In the frame of a 100 kg delivery robot, this upright carries a side rail above the floor plate, close to a drive wheel. The rail is a 25 mm wide tube whose underside lies 138 mm above the plate, centred over the upright; a 4 mm thick, 30 mm high gusset meets the middle of the front face at the foot, and the wheel's opening in the plate starts 27 mm behind the upright's centre. It must take 1,000 N downward, as if the whole payload stood over it, plus about 100 N sideways when the robot brakes; both ends are closed by their neighbours, the site is dry and indoors, and 600 are needed a year.

The loads are small. A 25 × 25 × 2 tube in S235 has about 166 mm² at its weakest section, so 1,000 N gives 6 MPa. With both ends held, 100 N sideways bends it with 100 × 138 / 2 = 6.9 Nm, or about 6 MPa.

What settles the section is the joint. A 25 mm tube matches the rail's width, so the weld runs along flush sides, and a 2 mm wall takes a weld without burning through. Its rear face stays 14.5 mm clear of the wheel's opening.

The piece is sawn square to 138 mm. Welding closes both ends, so a 4 mm vent is drilled through one wall, 25 mm above the foot. It lets hot gas out during welding and coating.

CAD program (FreeCAD, mm):

```python
"""Post."""

import FreeCAD as App
import Part
from FreeCAD import Vector

FLOOR_Z = 82
FLOOR_T = 4
FLOOR_TOP = FLOOR_Z + FLOOR_T
TOP_Z = 249
TUBE = 25
POST_WALL = 2
RAIL_Z = TOP_Z - TUBE


def rounded_bar(side, radius, length):
    """A square bar centred on the z axis, with its long edges rounded."""
    bar = Part.makeBox(side, side, length, Vector(-side / 2, -side / 2, 0))
    long_edges = [e for e in bar.Edges if abs(e.CenterOfMass.z - length / 2) < 0.001]
    return bar.makeFillet(radius, long_edges)


VENT, VENT_D = Vector(0, TUBE / 2, TUBE), 4
length = RAIL_Z - FLOOR_TOP

outer = rounded_bar(TUBE, 2 * POST_WALL, length)
inner = rounded_bar(TUBE - 2 * POST_WALL, POST_WALL, length)
tube = outer.cut(inner)
tube = tube.cut(Part.makeCylinder(VENT_D / 2, 2 * POST_WALL, VENT, Vector(0, -1, 0)))

result = tube
Part.show(result)
```
